Seal the foot of a motor's power connector box to the flat top of the motor housing, against coolant spray and at the housing's working heat. The foot is 76.6 x 70.6 mm, its two rear corners cut by 6 mm. In its middle a metal land of 68 x 62 mm, with the same cut corners, stands 1.2 mm lower and rests on the housing, leaving a channel 4.3 mm wide and 1.2 mm high that is open to the outside. All screws pass through the land. One goes into each of 3,000 motors a year.

The channel is flat and of even height, so a frame cut from sheet fills it, and a steel-rule die is enough for 3,000 a year. FKM stands both coolant and motor heat.

The sheet is 1.5 mm thick and the metal land stops the joint at 1.2 mm, which squeezes the rubber by a fifth however hard the screws are pulled. Rubber keeps its volume, so the squeezed strip wants to be nearly 1 mm wider. It is therefore cut 3.8 mm wide, with 0.4 mm left free toward the land, and bulges outward for the rest. The outer edge follows the foot, 0.1 mm inside it, with the same cut corners, so the gasket fits only one way round.

CAD program (build123d, mm):

```python
"""Base gasket."""

from build123d import *

BOX_FRONT = 35
BOX_REAR = -43
BOX_HALF = 36
BOX_CORNER = 6
BOX_CORNER_R = 2
BASE_LEAN = 0.7  # each outer wall is this much further in at the foot
GASKET_T = 1.5
GASKET_PLAY = 0.4
LAND_INSET = 5  # inside its gasket the base lies on the housing, metal on metal


def outline(points, plane=Plane.XY):
    """A polygon; a third number rounds that corner."""
    with BuildSketch(plane) as shape:
        Polygon(*[p[:2] for p in points], align=None)
        for radius in {p[2] for p in points if len(p) > 2}:
            corners = [Vector(p[:2]) for p in points if p[2:] == (radius,)]
            fillet([v for v in shape.vertices() if any((Vector(v) - c).length < 1e-4 for c in corners)], radius)
    return shape.sketch


def box_plan(inset=0, plane=Plane.XY, stretch=1):
    """The box seen from above, with each side moved in by inset; stretch stays 1 for this gasket."""
    front, rear, half = BOX_FRONT - inset, BOX_REAR + inset, BOX_HALF - inset
    side = [(rear, half - BOX_CORNER, BOX_CORNER_R), (rear + BOX_CORNER, half, BOX_CORNER_R), (front, half, BOX_CORNER_R)]
    return outline([(x * stretch, -y, r) for x, y, r in side] + [(x * stretch, y, r) for x, y, r in reversed(side)], plane)


def base_gasket_shape():
    with BuildSketch() as gasket:
        add(box_plan(BASE_LEAN + 0.1))
        add(box_plan(LAND_INSET - GASKET_PLAY), mode=Mode.SUBTRACT)
    return gasket.sketch


with BuildPart() as gasket:
    extrude(base_gasket_shape(), amount=GASKET_T)

result = gasket.part
```
